Design the case that holds the motor of a robot joint in line with its gear.

- Datum: upper face of the gear's toothed ring (70 mm across), z upward. The ring's top 3.75 mm are free for centring; a gear case of 81.92 mm lies below.
- Twelve M3 cap heads, 5.5 mm across and 3 high, stand on the ring on a 62 mm circle.
- Front ball bearing 25 x 37 x 7, from z = 2.5 to 9.5; its outer ring must sit tight.
- Motor stator: 70 mm across, stack from z = 12.5 to 22.5. The windings reach 5 mm further each way, between radii 26.8 and 33.
- Rear plate: seats at z = 30, with a 70 mm pilot 1.5 mm deep.
- Four M2.5 screws run from the rear plate to the gear case on a 75 mm circle, at 30°, 150°, 205° and 330°.
- Everything slides into an 82 mm bore.
- Motor torque 0.75 N m, 1.5 peak. 1,800 a year.

The case is a cup with a wall between gear and motor, turned from 6061 bar. One end slips over the toothed ring with 0.004 mm of play on the radius, so the rotor runs true to the gear whatever the outer bore does.

Length is short here, and the wall is cut from both sides to save it. A groove below clears the M3 heads by 0.5 mm, and a trough above lets the lower windings dip in with 1 mm of air. Between the two, 3 mm of metal remain. The middle of the wall keeps its full depth for the bearing's seat, which is 0.006 mm tight on the radius, with a lip under the outer ring.

The stator is bonded into a 70.04 mm bore. At 1.5 N m the bond carries 43 N over 2,200 mm², about 0.02 MPa, so it needs no key or screws. The same bore centres the rear plate. Outside, 81.92 mm leaves 0.04 mm to the joint's bore, and four 2.7 mm holes let the long screws through.

CAD program (FreeCAD, mm):

```python
"""Large drive case. z = 0 is the joint's origin, 12.7 mm above the toothed ring's upper face."""

import math
import FreeCAD as App
import Part
from FreeCAD import Vector

CLEARANCE = 2.7  # M2.5
SLIDE = 0.04
BALL_SEAT = 0.006  # on the radius, tight on a ball bearing's ring (k5 shaft, N7 bore); the front bearing is tight on both, and has C3 clearance
PILOT = 0.004  # on the radius, off the seats that centre the gear and the encoders
GLUE = 0.02  # bond line
LIP = 5
ROLLER_W = 10
HUB_SHOULDER = 2.5
CASE_WALL = 9.5
CAM_HUB = 2.5
PLATE_PILOT = 1.5
PLATE_ANGLES = (30, 150, 205, 330)

out = 59  # origin to the output end
bore = 41  # radius
ring_screws = (3, 12, 12, 31)  # thread, length, count, radius
front = (25, 37)
gear = (70, 7.5, 50.8, 28.8, 32, 4.3, 16)  # toothed ring's outside and width, pitch circle, cup's length, boss diameter, thickness and bore
motor = (70, 10, 5, 51, 40, 2)  # outside, stack, end winding, stator's bore, rotor's bore, bare rim
motor_lift = 7.5  # gear to the lower end winding
pillar_r = 37.5

z_roller = LIP - out
z_ledge = z_roller + ROLLER_W
z_cup = z_ledge + HUB_SHOULDER
z_gear = z_cup + gear[3]
z_split = z_gear - gear[1] / 2
z_front = z_gear + CAM_HUB
z_stack = z_gear + motor_lift + motor[2]
z_leads = z_stack + motor[1] + motor[2]
z_rim = z_leads + 1 + PLATE_PILOT


def polar(r, angle, z=0.0):
    return Vector(r * math.cos(math.radians(angle)), r * math.sin(math.radians(angle)), z)


def corners(profile):
    """The corners of a turned profile; a third number chamfers that corner."""
    points = []
    for k, (r, z, *edge) in enumerate(profile):
        for other in (profile[k - 1], profile[(k + 1) % len(profile)]) if edge else ():
            share = edge[0] / math.dist((r, z), other[:2])
            points.append(Vector(r + (other[0] - r) * share, 0, z + (other[1] - z) * share))
        if not edge:
            points.append(Vector(r, 0, z))
    return points


# Centred on the toothed ring's upper half; a wall with the front bearing, and the motor room above.
ring, seat, stator = gear[0] / 2 + PILOT, front[1] / 2 - BALL_SEAT, motor[0] / 2 + GLUE
wall, winding = z_gear + CASE_WALL, motor[0] / 2 - motor[5] / 2

# Room for the heads of the toothed ring's screws: radii, mouth and floor.
m, _, _, r = ring_screws
groove_in, groove_out = r - m - 0.5, gear[0] / 2 - 0.1
groove_mouth, groove_floor = z_gear + 1, z_gear + m + 0.5

# Where the lower end winding dips into the wall: inner radius and floor.
trough_in, trough_floor = front[1] / 2 + 4, z_gear + motor_lift - 1

profile = [
    (ring, z_split, 0.4),
    (bore - SLIDE, z_split, 0.4),
    (bore - SLIDE, z_rim, 0.4),
    (stator, z_rim, 0.4),
    (stator, z_stack),
    (winding, z_stack),
    (winding, trough_floor),
    (trough_in, trough_floor),
    (trough_in, wall),
    (seat, wall, 0.4),
    (seat, z_front),
    (seat - 2, z_front),
    (seat - 2, groove_mouth),
    (groove_in, groove_mouth),
    (groove_in, groove_floor),
    (groove_out, groove_floor),
    (groove_out, groove_mouth),
    (ring, groove_mouth),
]
points = corners(profile)
section = Part.Face(Part.makePolygon(points + points[:1]))
case = section.revolve(Vector(0, 0, 0), Vector(0, 0, 1), 360)

# tie screws
for angle in PLATE_ANGLES:
    case = case.cut(Part.makeCylinder(CLEARANCE / 2, z_rim - z_split + 2, polar(pillar_r, angle, z_split - 1)))

result = case
Part.show(result)
```
